We need 600 washers a year for the knob that clamps a centrifuge lid. The washer lets the knob turn on the lid under load and shuts a small air vent while the knob is tight.

Take the stem's axis and the lid's flat top as datum. The washer rides on an 11 mm shank. Above it, the knob presses on a flat ring from 28.4 to 38.4 mm across. Below it, the end of a sleeve 12.7 mm across must catch the washer and lift it when the knob is undone. Knob face and sleeve end are 1.8 mm apart, and the washer must float between them by about 0.3 mm. The vent's mouth is 3 mm wide, centred 16.7 mm from the axis.

The clamp force is 1.1 kN. Friction must stay low without grease, from -10 to 40 °C, and the washer must survive ethanol and steam at 121 °C.

Low dry friction, ethanol and steam together point to PTFE. The pressed ring has an area of 525 mm², so 1.1 kN gives only 2.1 MPa.

The gap of 1.8 mm less 0.3 mm of float sets the thickness at 1.5 mm, a stock sheet. A flat ring can then be cut straight from the sheet by profile, hole first, with no die to pay for at 600 a year.

The hole is 11.4 mm. It turns freely on the 11 mm shank, yet the 12.7 mm sleeve still overlaps it by 0.65 mm all round and lifts it off the vent. The outside is 44 mm, which covers the knob's pressing ring with 2.8 mm to spare. Both faces are plain, because any groove or hole could cross the vent as the washer turns.

The model, in build123d:

```python
"""Washer."""

from build123d import *

WASHER_D, WASHER_T = 44, 1.5
SHANK_D = 11
WASHER_HOLE_D = SHANK_D + 0.4
ON_END = (Align.CENTER, Align.CENTER, Align.MIN)

with BuildPart() as washer:
    Cylinder(WASHER_D / 2, WASHER_T, align=ON_END)
    Hole(WASHER_HOLE_D / 2)

result = washer.part
```
